- The nose of a plush cat: it must look like one, and never come off in a child's hand.
- Datum: outer face of the cloth, on the axis of a 6 mm hole through it; z outward.
- Behind the face: 1 mm plush, then 1 mm felt with the same hole.
- Behind those, a separate catch with four springy claws. Its bore is 6.1 mm at the claws' tips, which lie at z = -9.7 once it is pressed home. It is pushed on from behind.
- The embroidered mouth starts 7 mm below the axis.
- Pull: 90 N straight out.
- Indoors, wiped with a damp cloth; 10,000 a year.

A 90 N pull on something small enough to swallow rules out glue on cloth. The nose is one ABS injection moulding with its own post, so there is no joint to fail.

The post is 6 mm across as far as z = -9.75, just past the claws. There it steps out to a 6.9 mm barb, which catches 0.4 mm all round on the 6.1 mm bore, then tapers to 5.4 mm at the tip so that the catch slides on. A tapered hole up the middle avoids a thick lump that would sink. It leaves about 23 mm² at the weakest loaded section, and 90 N gives 4 MPa there.

The face is a dome about 19 mm wide, 13 mm high and 5.2 mm proud. Its lower point reaches down to the start of the mouth. Two nostrils and a fine groove make it a cat's nose, and two 2 mm deep wells in the back thin out the thick sides.

The part in FreeCAD (millimetres):

```python
"""Nose."""

import math
import FreeCAD as App
import Part
from FreeCAD import Vector

CLOTH = 1.0  # short-pile polyester plush; each panel is shaped over a last instead of being cut flat
NOSE_OUTLINE = [(0, -7), (4, -5), (8, -1), (9.5, 2.5), (6.5, 5.3), (0, 6)]
NOSE_DOME = [(0, 1), (1.3, 0.96), (2.6, 0.86), (3.8, 0.67), (4.7, 0.42), (5.2, 0.12)]  # height, share of the outline
NOSTRIL_AT, NOSTRIL_R, NOSE_GROOVE_R = (4.4, -3.6, 3.4), 1.3, 0.4
NOSE_WELL, NOSE_WELLS = (2.8, 2), [(5.2, 1.5), (-5.2, 1.5)]  # they core out its back
POST_D = 6
POST_BORE = 2.5
POST_LENGTH = 13
BARB_D = 6.9
PATCH_T = 1
WASHER_H = 8
WASHER_SQUEEZE = 0.3
DRAFT = 1


def post(d, root, tip, draft=DRAFT, at=(0, 0)):
    """A drafted boss or well, d across at its tip."""
    radii = (d / 2 + abs(tip - root) * math.tan(math.radians(draft)), d / 2)
    if tip < root:
        radii = radii[::-1]
    return Part.makeCone(radii[0], radii[1], abs(tip - root), Vector(at[0], at[1], min(root, tip)))


CATCH_Z = WASHER_SQUEEZE - CLOTH - PATCH_T - WASHER_H - 0.05


def safety_post(body, top):
    """The hollow, barbed post behind an eye or the nose"""
    shank = Part.makeCylinder(POST_D / 2, -CATCH_Z, Vector(0, 0, CATCH_Z))
    barb = post(POST_D - 0.6, CATCH_Z, -POST_LENGTH, draft=math.degrees(math.atan((BARB_D - POST_D + 0.6) / 2 / (POST_LENGTH + CATCH_Z))))
    body = body.fuse(shank).fuse(barb).removeSplitter()
    return body.cut(post(POST_BORE - 0.5, -POST_LENGTH, top))


def clamped_spline(points, end_tangent):
    """A cubic spline through points at parameters 0, 1, 2..., with the same derivative at both ends."""
    last = len(points) - 1
    tangents = [end_tangent] + [Vector()] * (last - 1) + [end_tangent]
    # solve for continuous curvature; each sweep shrinks the error about fourfold
    for _ in range(40):
        for i in range(1, last):
            tangents[i] = ((points[i + 1] - points[i - 1]) * 3 - tangents[i - 1] - tangents[i + 1]) * 0.25
    poles = [points[0], points[0] + end_tangent * (1 / 3)]
    for i in range(1, last):
        poles.append((points[i] + tangents[i] * (1 / 3)) * 2 - (points[i + 1] - tangents[i + 1] * (1 / 3)))
    poles += [points[last] - end_tangent * (1 / 3), points[last]]
    curve = Part.BSplineCurve()
    curve.buildFromPolesMultsKnots(poles, [4] + [1] * (last - 1) + [4], [float(i) for i in range(last + 1)], False, 3)
    return curve.toShape()


def nose_dome():
    outline = NOSE_OUTLINE + [(-x, y) for x, y in NOSE_OUTLINE[-2:0:-1]]
    outline = outline[len(outline) // 2 :] + outline[: len(outline) // 2]
    rings = []
    for z, share in NOSE_DOME:
        points = [Vector(x * share, 1 + (y - 1) * share, z) for x, y in outline + outline[:1]]
        rings.append(Part.Wire([clamped_spline(points, Vector(-4 * share, 0, 0))]))
    return Part.makeLoft(rings, True, False, False, 8)


curve = Part.BSplineCurve()
curve.interpolate([Vector(0, 1 + (NOSE_OUTLINE[0][1] - 1) * share - 0.1, z + 0.1) for z, share in NOSE_DOME[1:]])
ridge = curve.toShape()
start = ridge.FirstParameter
profile = Part.Wire([Part.Circle(ridge.valueAt(start), ridge.tangentAt(start), NOSE_GROOVE_R).toShape()])
groove = Part.Wire([ridge]).makePipeShell([profile], True, False)

nose = nose_dome().cut(groove)
for side in (1, -1):
    nostril = Part.makeSphere(NOSTRIL_R).rotated(Vector(0, 0, 0), Vector(0, 1, 0), 90)
    nose = nose.cut(nostril.translated(Vector(side * NOSTRIL_AT[0], *NOSTRIL_AT[1:])))
for at in NOSE_WELLS:
    nose = nose.cut(post(NOSE_WELL[0], 0, NOSE_WELL[1], 3, at))
nose = safety_post(nose, NOSE_DOME[-1][0] - 1.8)

result = nose
Part.show(result)
```
